The job is a removable cover for a motor's terminal box, opened by an installer with one screwdriver.

The box's rim is flat, 120 × 63 mm outside, with 4.2 mm corner radii. Measured from its centre, tapped M4 holes lie at (48, −22.5) and (−48, 22.5) mm. A foam seal, 2.4 mm thick, is stuck under the cover and has 6.5 mm holes at the screws. It seals best at 30 to 45% squeeze and must not be crushed by an over-tightened screw.

It will be splashed and knocked in use, and hands touch its edges. Nothing limits it above. We build 20,000 motors a year, one cover on each.

A flat sheet does the job, provided something other than the foam stops the screws. At each hole a collar is drawn 1.5 mm down from the sheet. It passes through the foam's 6.5 mm hole with 0.2 mm to spare and lands on the box, so the 2.4 mm foam ends at 1.5 mm there, a 37% squeeze. The two corners without a screw rely on the sheet's stiffness, which is to be tested.

The material is 1.5 mm DC01 steel, which draws easily into such collars. They are formed first, and then the outline is blanked. Tumbling takes off the burrs that a hand would meet, and paint keeps rust away.

The lid measures 121 × 65 mm, so it covers the rim with 0.5 mm over at each end and 1 mm at each side. Its 4.6 mm holes give the M4 screws some play.

The model, in CadQuery:

```python
"""Lid."""

import cadquery as cq

BOX_SHEET = 1.5
BOX_CORNER = 4.2
COLLAR = 1.5
LID_SIZE = (121, 65)
LID_SCREWS = ((48, -22.5), (-48, 22.5))
SCREW_HOLE = 4.6


def collar(hole):
    """Drawn down out of a sheet whose top face is z = 0, round a screw's hole."""
    return (
        cq.Workplane("XY")
        .circle((hole + BOX_SHEET) / 2)
        .circle(hole / 2)
        .extrude(-BOX_SHEET - COLLAR)
    )


lid = (
    cq.Workplane("XY")
    .rect(*LID_SIZE)
    .extrude(BOX_SHEET)
    .edges("|Z")
    .fillet(BOX_CORNER)
    .faces(">Z")
    .workplane(origin=(0, 0, BOX_SHEET))
    .pushPoints(LID_SCREWS)
    .hole(SCREW_HOLE)
)
for x, y in LID_SCREWS:
    lid = lid.union(collar(SCREW_HOLE).translate((x, y, BOX_SHEET)))

result = lid
```
